- Carries helium or compressor oil from one upright copper tube of a cooler to the next.
- Datum: the tubes' open ends, which are level. Their axes are 32 mm apart.
- Each tube is 8 mm outside with a straight 6.5 mm bore, slightly flared at the mouth.
- The cabinet's cover is 47.8 mm above the datum.
- Pressure up to 2.4 MPa, temperature up to 107 °C. The joints must stay helium-tight for the unit's life.
- 1,200 a year.

A helium-tight joint for life points to brazing, and copper to copper brazes best. I use 6.35 × 0.8 mm copper tube. It enters the 6.5 mm bores with 0.075 mm all round, a gap that draws the filler in.

The 32 mm spacing sets the bend: a half circle of 16 mm mean radius, 2.5 times the tube's diameter, which a mandrel bender makes without wrinkles. The outer wall thins to about 0.8 × 16/19.2 = 0.67 mm. At 2.4 MPa that gives 2.4 × 5.55/(2 × 0.67) = 10 MPa, low even for copper softened by the torch.

Both legs are straight for only 5 mm, so that the curve is the stop. The bore has no shoulder: legs of 13 mm, meant to go in by 6 mm, would drop about 9 mm further before the curve caught. With 5 mm, the bend is 6 mm deep when its curve reaches the straight bore, below the 1 mm flare. The curve's inner side, of 12.8 mm radius, then takes up the 0.075 mm gap within √(2 × 12.8 × 0.075) = 1.4 mm. A slightly oval curve catches sooner, so the bend rests 6 to 7.4 mm deep, and needs no support while it is brazed. All 5 mm of each straight leg lie in the straight bore as the braze joint, and the flare stays open for the filler. The bender needs longer legs to grip, so they are cut to 5 mm after bending. The bend stands at most 5 + 16 + 3.2 − 6 = 18.2 mm above the tube ends, well under the cover.

The part in build123d (millimetres):

```python
"""Return bend. z = 0 is at its own ends, 6 mm below the datum (the tubes' open ends); it may settle 1.4 mm deeper."""

from build123d import *

COIL_PITCH = 32
GAS = (6.35, 0.8, 13)


def u_bend(d, wall, leg):
    with BuildPart() as part:
        with BuildLine(Plane.XZ) as path:
            Line((0, 0), (0, leg))
            RadiusArc((0, leg), (COIL_PITCH, leg), COIL_PITCH / 2)
            Line((COIL_PITCH, leg), (COIL_PITCH, 0))
        with BuildSketch():
            Circle(d / 2)
            Circle(d / 2 - wall, mode=Mode.SUBTRACT)
        sweep(path=path.line)
    return part.part


RETURN_LEG = 5                                # so short that the curve stops the bend in the tube's mouth

result = u_bend(*GAS[:2], RETURN_LEG)
```
